Behind a side window of a mobile robot, something has to press a loose acrylic pane evenly against its foam gasket. The window opening is 130 × 76 mm in a sheet panel; the pane is 164 × 104. Six M3 screws come in from outside at (±50, ±46) and (±75, 0) from the opening's centre. Each has a 4 mm shoulder that ends 6 mm behind the panel's outer face, flush with the back of the pane, and 4 mm of thread beyond. Camera lenses 18 mm across, at (±47.5, −17) and (0, 16), reach forward to 8 mm behind that face, and the camera bodies start at 16 mm. Stray reflections would spoil the pictures. Dry indoor use, 200 pieces a year.

The screws' shoulders need a hard stop, so that they don't squeeze the pane, and their threads need something to hold in. A steel frame does both without loose nuts. It is 3 mm thick, which gives an M3 thread six turns and leaves 7 mm to the camera bodies.

Its outline matches the pane at 164 × 104 mm. The lenses reach into the frame's depth, so its opening of 132 × 78 mm stays 1 mm outside the window's edge all round and well clear of them. The borders are 16 and 13 mm wide, stiff enough to spread the pressure between screws up to 100 mm apart, and leave at least 4.5 mm of metal beside each thread.

The frame is laser cut from DC01 and tapped in a jig. Blackening stops it from shining into the lenses and adds almost no thickness to the threads.

CAD program (FreeCAD, mm):

```python
"""Side bezel.

The origin lies in the middle of the face that presses on the pane, 6 mm behind the panel's outer face; +z points out of the robot.
"""

import FreeCAD as App
import Part
from FreeCAD import Vector

SIDE_WINDOW = (130, 76)
BEZEL_T = 3
PANE_LAP = (17, 14)
SIDES = (-1, 1)


def grid(w, h, at=(0, 0)):
    """The four corners of a hole pattern."""
    return [(at[0] + sx * w / 2, at[1] + sy * h / 2) for sx in SIDES for sy in SIDES]


def window_screws(size):
    return [*grid(100, size[1] + 16), *((s * (size[0] / 2 + 10), 0) for s in SIDES)]


def rounded(size, radius, depth):
    w, h = size
    box = Part.makeBox(w, h, depth, Vector(-w / 2, -h / 2, -depth))
    corners = [e for e in box.Edges if e.BoundBox.ZLength > depth / 2]
    return box.makeFillet(radius, corners)


def holes(points, d, depth):
    """Plain holes into the face that lies in the plane."""
    return [Part.makeCylinder(d / 2, depth, Vector(x, y, -depth)) for x, y in points]


size = SIDE_WINDOW
t = BEZEL_T
hole = 3

sheet = rounded([a + 2 * lap for a, lap in zip(size, PANE_LAP)], 6, t)
sheet = sheet.cut(rounded([a + 2 for a in size], 5, t))
sheet = sheet.cut(holes(window_screws(size), hole, t))

result = sheet
Part.show(result)
```
